This bracket carries the lamps, the lidar and an instrument on a robot's tilting head. Positions are from the tilt axis, in mm.

- It stands on a plate 39 above the axis, with four M4 screws at ±56 across, 15 ahead and 13 behind.
- A beacon in front reaches back to 26 ahead of the axis.
- Light bar, 264 × 22 × 18, 0.2 kg: two M4, 100 apart.
- Flood light, 135 wide, 28 deep, 38 high, 0.2 kg, on 19 high feet: two M4, 100 apart. It shines over the light bar.
- Lidar, 62 square, 0.25 kg, on 40 high spacers behind the lamps: four M4, 44 square.
- Junction box, 64 wide, 28 high, 30 deep: two M4, 44 apart.
- Instrument of 2 kg directly behind the beacon: four M5, 100 across by 26 high, with at least 45 of clear depth.
- Jolts reach 5 g. Keep it light, as a servo turns it all. 12 a year.

One strip of 3 mm 5052, folded twice to a Z, gives every unit a flat face. The foot lies on the plate, the upright takes the instrument in front and the junction box behind, and the shelf carries lamps and lidar.

The upright stands 30 mm behind the axis, which leaves 54 mm to the beacon. The shelf's top is 102 mm above the axis, so the junction box fits beneath it with 9 mm to spare.

The junction box's two screws go in from the front, in the middle of the instrument's seat. Button heads would stand 2.2 mm proud there, and the instrument would have to go on 3 mm spacers, which leave 51 mm of depth. So the two holes are countersunk from the front, 2.2 mm deep in the 3 mm sheet, for ISO 10642 screws M4 × 10. Their heads lie flush, and the instrument lies flat on the upright with the full 54 mm.

The lamps stand one behind the other, 46 and 73 mm behind the axis. The flood light's feet lift it just over the light bar. The lidar comes last, at 124 mm. There the shelf narrows from 130 to 66 mm, since only the lidar needs it.

At 5 g fore and aft the instrument pulls with 100 N, about 30 mm above the lower bend, which makes 3 N m. Lamps and lidar, higher up, add about 3.5 N m. On 130 × 3 mm that gives 33 MPa.

The model, in OpenSCAD:

```openscad
/* Lamp bracket. The origin lies on the tilt axis; x runs to the rear, y to the left and z up, so RIGHT points to the rear here, LEFT to the front, and REAR to the left.
Names that end in _Y are still distances to the rear, and the lists of screws and holes give the place across first. */

$fn = 96;
eps = 0.01;

SIDES = [-1, 1];  // both sides of a middle
CLEAR_4 = 4.5;  // clearance holes
CLEAR_5 = 5.5;
SUNK_HEAD_4 = 8.96;  // ISO 10642: head
SHEET = 3;  // the sheet
BEND_R = 3;  // the inside radius of its bends
YOKE_TOP = 39;
SHELF_W = 130;
SHELF_TOP = 102;
SHELF_END = 158;
UPRIGHT_Y = 30;
BRACKET_FRONT = -24;
BRACKET_SCREWS = [for (s = SIDES, y = [-15, 13]) [s * 56, y]];
PAYLOAD_Z = 71;  // a payload stands in the bay behind the beacon, on four M5 through the upright
PAYLOAD_HOLES = [100, 26];
LIGHT_BAR_Y = 46;
LIGHT_SCREWS = 100;
FLOOD_Y = 73;
LIDAR_W = 62;
LIDAR_Y = 124;
LIDAR_SCREWS = 44;
JUNCTION_Z = 76;
JUNCTION_SCREWS = 44;
PLAN_R = 6;  // the corners of the shelf, seen from above

LIGHT_HOLES = [for (y = [LIGHT_BAR_Y, FLOOD_Y], s = SIDES) [s * LIGHT_SCREWS / 2, y]];
LIDAR_HOLES = [for (s = SIDES, t = SIDES) [s * LIDAR_SCREWS / 2, LIDAR_Y + t * LIDAR_SCREWS / 2]];

function arc(centre, r, from, to, steps = 24) =
    [for (i = [0 : steps]) let (a = from + (to - from) * i / steps) centre + r * [cos(a), sin(a)]];

// The section in x, z of the bent sheet.
module folded() {
    outer = BEND_R + SHEET;
    low = [UPRIGHT_Y - SHEET / 2 - BEND_R, YOKE_TOP + outer];
    high = [UPRIGHT_Y + SHEET / 2 + BEND_R, SHELF_TOP - outer];
    polygon(concat(
        [[BRACKET_FRONT, YOKE_TOP]],
        arc(low, outer, -90, 0),
        arc(high, BEND_R, 180, 90),
        [[SHELF_END + eps, SHELF_TOP - SHEET], [SHELF_END + eps, SHELF_TOP]],
        arc(high, outer, 90, 180),
        arc(low, BEND_R, 0, -90),
        [[BRACKET_FRONT, YOKE_TOP + SHEET]]
    ));
}

// The outline from above, which runs on past the front of the sheet.
module plan() {
    half = SHELF_W / 2;
    neck = LIDAR_W / 2 + 2;
    front = BRACKET_FRONT - 20;
    // rounds the outer and the inner corners alike
    offset(r = -PLAN_R) offset(r = 2 * PLAN_R) offset(delta = -PLAN_R)
        polygon([
            [front, -half], [FLOOD_Y + 12, -half], [LIDAR_Y, -neck], [SHELF_END, -neck],
            [SHELF_END, neck], [LIDAR_Y, neck], [FLOOD_Y + 12, half], [front, half]
        ]);
}

// A countersunk hole down along -z, with its head flush at z = 0.
module sunk_hole(d, head, depth) {
    translate([0, 0, -depth])
        cylinder(d = d, h = depth + eps);
    translate([0, 0, -head / 2])
        cylinder(r1 = 0, r2 = head / 2 + eps, h = head / 2 + eps);
}

module bracket() {
    difference() {
        intersection() {
            rotate([90, 0, 0])
                linear_extrude(SHELF_W + 2 * eps, center = true)
                    folded();
            linear_extrude(SHELF_TOP + eps)
                plan();
        }

        for (p = concat(BRACKET_SCREWS, LIGHT_HOLES, LIDAR_HOLES))
            translate([p[1], p[0], 0])
                cylinder(d = CLEAR_4, h = SHELF_TOP + eps);

        // sunk from the front, so that the payload lies flat over the heads
        for (s = SIDES)
            translate([UPRIGHT_Y - SHEET / 2, s * JUNCTION_SCREWS / 2, JUNCTION_Z])
                rotate([0, -90, 0])
                    sunk_hole(CLEAR_4, SUNK_HEAD_4, 2 * SHEET);

        for (s = SIDES, t = SIDES)
            translate([UPRIGHT_Y, s * PAYLOAD_HOLES[0] / 2, PAYLOAD_Z + t * PAYLOAD_HOLES[1] / 2])
                rotate([0, 90, 0])
                    cylinder(d = CLEAR_5, h = SHEET + 2 * eps, center = true);
    }
}

bracket();
```
